Pressed side by side on a motor shaft, these sheets carry two rings of eight glued arc magnets and lead their field. The shaft's seat is 17.06 mm across, with a keyway 5 mm wide whose floor lies 7.6 mm from the axis; each magnet spans 40° and has an inner radius of 13.25 mm, including 0.05 mm for glue. To smooth the torque against the stator's 12 slots, the rear ring of magnets must stand 7.5° from the front ring. The rotor gives 7 N m at its peak, runs at 3,000 rpm and must be concentric in an air gap of 0.5 mm. Yearly need: 1,488,000 sheets.

The 7.5° between the rings could come from two kinds of sheet, but one is enough. Its tongue stands 3.75° away from the middle of a pole, so a sheet turned over puts the poles 3.75° to the other side. Half the sheets go on turned over.

The tongue is 4.85 mm wide in the 5 mm keyway and stays 0.15 mm off its floor, so it only sets the angle; the 17 mm bore does the gripping. The tongue's play of 0.075 mm on each side would let a sheet turn 0.54° either way, which is 0.12 mm at the ribs, where the magnets leave only 0.08 mm. So all sheets, turned over or not, must be pressed on with the tongue against the same side of the keyway: the ribs then line up, and the rings stay 7.5° apart.

The rim is 26.4 mm across. Between neighbouring magnets there are 5°, or 1.16 mm at their inner radius, and a rib 1 mm wide and 0.8 high stands in each gap to space them for gluing.

Eight 2.2 mm holes lie under the middles of the poles, where the flux parts. They leave 1.25 mm of metal on both sides and can take stacking pins, separately for each half of the pack.

The sheet is 0.5 mm M400-50A, cut in a compound die, so that bore and rim are made in one stroke and stay concentric.

The model, in CadQuery:

```python
"""Rotor lamination."""

import math
import cadquery as cq

SHEET_T = 0.5
SLOTS = 12
POLES = 8
CORE_D = 26.4
CORE_BORE = 17
SKEW = 180 / math.lcm(SLOTS, POLES)  # half a cogging period between the rows; with the crowned magnets it leaves 0.02 N m of cogging
CORE_RIB_W = 1
CORE_RIB_H = 0.8
CORE_HOLE_D = 2.2
CORE_HOLE_R = 10.85
CORE_KEYWAY_FLOOR, TONGUE_PLAY = 7.6, 0.15  # a tongue in each sheet runs in a keyway of the shaft
POLE_ANGLE = SKEW / 2  # from the tongue: the rear half of the stack is turned over, which gives the skew
KEY_W = 5


def rotor_outline():
    rib = (
        cq.Workplane("XY")
        .box(2 * CORE_RIB_H, CORE_RIB_W, SHEET_T, centered=(True, True, False))
        .edges("|Z")
        .fillet(SHEET_T / 2)
        .val()
    )
    ribs = (  # ribs that space the magnets
        cq.Workplane("XY")
        .polarArray(CORE_D / 2, POLE_ANGLE + 180 / POLES, 360, POLES)
        .eachpoint(lambda loc: rib.moved(loc))
    )
    return cq.Workplane("XY").circle(CORE_D / 2).extrude(SHEET_T).union(ribs)


def rotor_bore():
    tongue = cq.Workplane("XY", origin=(CORE_KEYWAY_FLOOR + TONGUE_PLAY, 0, 0)).box(
        KEY_W, KEY_W - TONGUE_PLAY, SHEET_T, centered=(False, True, False)
    )
    return (
        cq.Workplane("XY")
        .circle(CORE_BORE / 2)
        .extrude(SHEET_T)
        .cut(tongue)
        .edges("|Z")
        .fillet(SHEET_T / 4)
    )


holes = (  # under the middle of each pole, where the flux parts
    cq.Workplane("XY")
    .polarArray(CORE_HOLE_R, POLE_ANGLE, 360, POLES)
    .circle(CORE_HOLE_D / 2)
    .extrude(SHEET_T)
)

sheet = rotor_outline().cut(rotor_bore()).cut(holes)

result = sheet
```
